One frame of a climbing robot turns on the other through a pair of sealed 6005 bearings (25 x 47 x 12 mm). We need what holds their outer rings, two pieces a year.

It mounts on a 6 mm plate with a 56.2 mm hole and six M5 threads on 45 mm radius. Measured from the plate's top face, the lower bearing's underside is at −3 mm, and a 3 mm spacer parts the inner rings. A 70 mm flange on the turning spindle passes at +26 mm. Below, a 31 mm washer turns with the inner rings.

In normal walking the joint carries 200 N across its axis, and each landing of three feet loads it with 942 N along the axis and up to 85 N m of tipping. The worst case is one foot landing alone, which tips it with 140 N m. Motion is slow, 12° each way, and water runs over it.

Tipping governs. The bearing centres are 15 mm apart, so 140 N m puts 9.3 kN on each seat, or 17 MPa over 47 x 12 mm. Aluminium carries that easily, and I turn it from bar, so that both seats and the pilot share one axis.

A 3 mm shoulder between the seats locates both outer rings and matches the spacer between the inner ones. The seats are 0.02 mm under the rings for a press fit, with lead-in chamfers at both ends.

The flange is 116 mm across and 6 mm thick. On its 45 mm screw circle the tipping moment pulls the worst screw with about 2 x 140 / (6 x 0.045) = 1,040 N, which an M5 takes. A 56 mm pilot reaches 4 mm into the plate's hole and centres the joint. Above the flange a 60 mm boss leaves 6.5 mm of wall round the upper bearing. It ends 1 mm under the turning flange.

The part in CadQuery (millimetres):

```python
"""Pivot housing."""

import cadquery as cq

FRAME_T = 20
INNER_H = 100
CLEAR, TIGHT = {3: 3.4, 4: 4.5, 5: 5.5, 6: 6.6}, 0.02  # screws' holes, and how much smaller a pressed part's seat is
SK_CENTRE = 20
BLOCK = (34, 30, 22)
SHAFT_H = INNER_H + FRAME_T + SK_CENTRE
SHIM_T = 3
CARRIAGE_H, CARRIAGE_T = SHAFT_H + BLOCK[2] / 2 + SHIM_T, 6
PIVOT_D, PIVOT_FLANGE_T = 116, 6
PIVOT_BEARING = (25, 47, 12)
PIVOT_H, PIVOT_GAP = 157, 3  # underside of the lower bearing, and room between the two
PIVOT_BOSS_D, PIVOT_PILOT_D, PIVOT_SCREW_R = 60, 56, 45
PIVOT_STACK = 2 * PIVOT_BEARING[2] + PIVOT_GAP
PIVOT_SEAT = CARRIAGE_H + CARRIAGE_T - PIVOT_H


def pivot_housing_profile():
    """Outside and inside, each from z low to z high; z = 0 is the lower bearing's underside."""
    seat, width, low, top = (PIVOT_BEARING[1] - TIGHT) / 2, PIVOT_BEARING[2], -1, PIVOT_STACK + 1
    return ([(PIVOT_PILOT_D / 2, low), (PIVOT_PILOT_D / 2, PIVOT_SEAT), (PIVOT_D / 2, PIVOT_SEAT), (PIVOT_D / 2, PIVOT_SEAT + PIVOT_FLANGE_T),
             (PIVOT_BOSS_D / 2, PIVOT_SEAT + PIVOT_FLANGE_T), (PIVOT_BOSS_D / 2, top)],
            [(seat, low), (seat, width), (seat - 2.5, width), (seat - 2.5, width + PIVOT_GAP), (seat, width + PIVOT_GAP), (seat, top)])


def rims(*points):
    """Picks the circular edges through the given (radius, z) corners."""
    return lambda e: e.geomType() == "CIRCLE" and any(
        abs(e.radius() - r) < 1e-3 and abs(e.Center().z - z) < 1e-3 for r, z in points)


outside, inside = pivot_housing_profile()

result = (
    cq.Workplane("XZ")
    .polyline([*outside, *reversed(inside)])
    .close()
    .revolve(360, (0, 0), (0, 1))
    .edges().filter(rims(outside[4])).fillet(2)
    .edges().filter(rims(outside[0], outside[2], inside[0], inside[-1])).chamfer(0.5)
    .edges().filter(rims(outside[3], outside[5])).chamfer(1)
    .faces(">Z").workplane(origin=(0, 0, 0))
    .polarArray(PIVOT_SCREW_R, 0, 360, 6)
    .hole(CLEAR[5])
)
```
